We need the piece of glove that joins the thumb's cloth to the back of the hand and fills the web between thumb and index finger.

Datum: midway between two 3 mm studs that pass through it, 11.6 mm apart along x. y points to the thumb's tip, z away from the skin.

- Thumb strip: its edge lies at y = 16, 33 mm wide.
- Hand panel: its edge lies at y = -9.6 from x = 11 toward the web, as far as x = -16.5. Its second edge runs from (-24.8, -29.5, -6.2) to (-40.2, 11.6, -4.2). Its third runs from the first one's end, (-16.5, -9.6, 0), to (-18.9, -33.7, -7.8).
- The web's surface tilts 23° down from the studs' plane.
- A strap's hook patch, 14 × 25 mm, grips the outside around (-25, -5, -2), anywhere the wearer puts it.

The air actuator pulls up to 13 N between the two cloths. Worn on skin, with sweat. 30,000 a year.

Hook tape has to hold wherever it lands, so the whole outer face is loops: 2 mm loop-faced neoprene, die-cut. That saves a separate loop patch and its seam.

The two surfaces differ by one 23° tilt. A single straight bend therefore joins them, and the piece can be cut flat with no dart. The bend has a 6 mm inside radius, so the neoprene rolls over and does not crease under the strap, which lies across it.

The thumb's end is a straight edge 33 mm wide, matching the strip. There the 13 N spreads to 0.4 N per millimetre of seam. The web's edge is straight too, 47 mm long. It meets the hand panel edge to edge over 44 mm, and its last 3 mm run past the panel's corner.

Below the bend the piece reaches out to the hand panel's third edge, and is sewn to it over 25 mm. If it ran straight from the bend's far side to the end of the web's edge, it would leave an open slot over the skin, 24 mm long, 3.5 mm wide at the bend and 5 mm at the wrist end. The web's surface passes 2.8 mm above the wrist end of the panel's edge, so the seam draws the soft cloth down by that much there.

Between the two seams, 4 mm of the piece's wrist end stay free, at the mouth of a dart in the hand panel. That dart is 7 mm deep and 3 mm wide at its root, and opens onto the skin. The hand panel's designer is asked to close it.

Both studs pass through closed 3 mm holes, well inside the edges, so the cloth bears on them all round.

CAD program (FreeCAD, mm):

```python
"""Thumb gusset."""

import math
import FreeCAD as App
import Part
from FreeCAD import Vector


def Pos(x, y, z):
    return App.Placement(Vector(x, y, z), App.Rotation())


def Rot(x, y, z):
    turns = App.Rotation(Vector(1, 0, 0), x) * App.Rotation(Vector(0, 1, 0), y) * App.Rotation(Vector(0, 0, 1), z)
    return App.Placement(Vector(0, 0, 0), turns)


BAND_HEIGHT = 11.5
STUD_D, STUD_PITCH = 3, 11.6
CLOTH_T = 2
ROOT_W = 22
THUMB_W = 33
LINK_L = 19.2
CUFF_ROUND = 6
THUMB_SEAM = 16
WEB_LOW = -22
WEB_TOP = 25
PANEL_END = Vector(-18.9, -33.7, -7.8)  # the wrist end of the hand panel's third edge, from the datum
BRACKET_PITCH = 21.5
SHORT_CURL, BALL_CURL = 12, 18

THUMB = Pos(35.5, -37, -19.7) * Rot(0, 0, -18.5) * Rot(0, 67, 0) * Rot(0, 0, -15)
WEB = Pos(34, 0, 0) * Rot(0, 0, -3) * Rot(0, 50, 0)


def at(place, *point):
    return place.multVec(Vector(*point))


def way(place, *direction):
    return place.Rotation.multVec(Vector(*direction))


def span(curl):
    """The cloth from one bracket to the next, which is shorter on the inside of a bend."""
    return LINK_L if curl >= SHORT_CURL else BRACKET_PITCH - BAND_HEIGHT * math.radians(curl)


def half_link(curl):
    """From a bracket to the cloth's fold line before the next one."""
    return Pos(0, span(curl) / 2, 0) * Rot(-curl / 2, 0, 0)


def link(curl):
    return half_link(curl) * Rot(-curl / 2, 0, 0) * Pos(0, span(curl) / 2, 0)


GUSSET = THUMB * link(0) * link(BALL_CURL)
HALF_W, HALF_LINK = ROOT_W / 2, LINK_L / 2

# The round fold between the thumb's third bracket and the web
slope = GUSSET.inverse() * WEB
normal = way(slope, 0, 0, 1)
lean = math.hypot(normal.x, normal.y)
turn = math.atan2(lean, normal.z)
start = normal.dot(slope.Base) / lean - (CUFF_ROUND + CLOTH_T) * math.tan(turn / 2)
line = Rot(0, 0, math.degrees(math.atan2(normal.y, normal.x))) * Pos(start, 0, 0)
allowance = turn * (CUFF_ROUND + CLOTH_T / 2)


def through(part):
    """Takes the flat pattern to its place after this part of the fold."""
    centre = -CUFF_ROUND - CLOTH_T
    roll = Pos(0, 0, centre) * Rot(0, math.degrees(turn) * part, 0) * Pos(-allowance * part, 0, -centre)
    return line * roll * line.inverse()


web = through(1)


def flat(point):
    """A point of the web on the flat pattern."""
    p = web.inverse().multVec(point)
    return Vector(p.x, p.y, 0)


def across(part, y, place=App.Placement()):
    """Where the start (0) or the end (1) of the fold reaches y."""
    edge = line * Pos(allowance * part, 0, 0)
    seen = place.inverse() * through(part) * edge
    return at(edge, 0, (y - seen.Base.y) / way(seen, 0, 1, 0).y, 0)


def slab(corners):
    """Cloth with its outer face at z = 0."""
    return Part.Face(Part.makePolygon(corners + corners[:1])).extrude(Vector(0, 0, -CLOTH_T))


# Both ends of the fold, on the flat pattern
top_start, top_end = across(0, WEB_TOP, slope), across(1, WEB_TOP, slope)
panel_end = flat(PANEL_END)
low_start = across(0, -HALF_LINK)  # sewn to the hand panel's third edge
low_end = low_start + (panel_end - low_start) * (allowance / line.inverse().multVec(panel_end).x)


def rib(part):
    low = low_start + (low_end - low_start) * part
    top = top_start + (top_end - top_start) * part
    down = Vector(0, 0, -CLOTH_T)
    corners = [through(part).multVec(p) for p in (low, top, top + down, low + down)]
    return Part.makePolygon(corners + corners[:1])


# Carries the thumb's third bracket
base = slab([
    Vector(HALF_W, -HALF_LINK, 0), Vector(THUMB_W / 2, THUMB_SEAM, 0), Vector(-THUMB_W / 2, THUMB_SEAM, 0),
    top_start, low_start,
])
for x in (-STUD_PITCH / 2, STUD_PITCH / 2):
    base = base.cut(Part.makeCylinder(STUD_D / 2, CLOTH_T + 2, Vector(x, 0, -CLOTH_T - 1)))

# Folds over into the web, where the strap hooks on
bend = Part.makeLoft([rib(n / 8) for n in range(9)], True)
flap = slab([top_end, flat(at(slope, 0, WEB_TOP, 0)), flat(at(slope, 0, WEB_LOW, 0)), panel_end, low_end])
flap = flap.transformed(web.toMatrix())

result = base.multiFuse([bend, flap])
Part.show(result)
```
